A spraying drone of 101 kg lands on two tubular skids, and needs something soft and grippy at the four places where they touch the ground. Please design that piece; we need 8,000 a year.

The skid is a painted tube, 25 mm in diameter, whose centre must run 22 mm above the ground. It is straight and level for at least 28 mm on either side of the foot's middle, then bends upward. The tube's ends are closed off by other fittings, so the foot has to go on from the side or be opened. It must not turn or creep along the tube.

Reckon with 750 N on one foot in a hard landing. Wet fields, sunlight, spray chemicals, 0 to 40 °C.

Grip and cushioning ask for rubber, and EPDM stands sunlight, water and most spray liquids. I press it as one shoe that wraps the tube.

Under the tube there are 22 − 12.5 = 9.5 mm of rubber. The sole is 42 x 30 mm at the ground, so a hard landing presses it with 750 / 1,260 = 0.6 MPa, which it takes without bottoming. The sides are 5.5 mm thick, and the whole is 46 mm long, clear of the bends.

A slit 1.6 mm wide runs from the tube's bore up through a tab. The shoe is spread open there and pushed over the tube. One M4 bolt through the tab, 19.5 mm above the tube's centre, then draws the slit shut and clamps the rubber round the tube. By themselves its head and nut, 7 mm across, would bear on a ring of rubber only (7 − 4.5) / 2 = 1.25 mm wide round the hole; they would sink in and the clamp would slacken. So each gets a plain M4 washer, 9 mm across and 0.8 mm thick, which spreads the load from 23 to 48 mm² of rubber. The tab's flat sides just have room for it: they reach 4.5 mm below the bolt's centre. Tab, two washers and a 5 mm lock nut take 12 + 1.6 + 5 = 18.6 mm, so the bolt is 20 mm long. The bolt sits high, away from mud and stones. The tab tapers toward its top.

The part in CadQuery (millimetres):

```python
"""Foot."""

import cadquery as cq

SKID_D = 25
SKID_Z = 22
FOOT_TAB = 6
FOOT_BOLT_Z = 19.5  # leaves just room for 9 mm washers on the tab's flat sides, which start at 15
FOOT_BOLT_D = 4.5


def mirrored(half):
    """A whole outline from its half on the +x side."""
    return [*half, *[(-x, y) for x, y in reversed(half)]]


def make_foot():
    """A rubber shoe that wraps the skid and is bolted shut above it."""
    section = mirrored([(15, -SKID_Z), (18, 2 - SKID_Z), (18, 2), (13.5, 11), (FOOT_TAB, 15), (FOOT_TAB, 26)])
    side = mirrored([(21, -SKID_Z), (23, 3 - SKID_Z), (21, -10), (13, 23), (10, 26)])
    skid = cq.Workplane("YZ").circle(SKID_D / 2).extrude(30, both=True)
    slit = cq.Workplane("XY").box(60, 1.6, 30, centered=(True, True, False))
    bolt = cq.Workplane("XZ").center(0, FOOT_BOLT_Z).circle(FOOT_BOLT_D / 2).extrude(FOOT_TAB, both=True)
    return (
        cq.Workplane("YZ")
        .polyline(section)
        .close()
        .extrude(25, both=True)
        .intersect(cq.Workplane("XZ").polyline(side).close().extrude(20, both=True))
        .cut(skid)
        .cut(slit)
        .cut(bolt)
    )


result = make_foot()
```
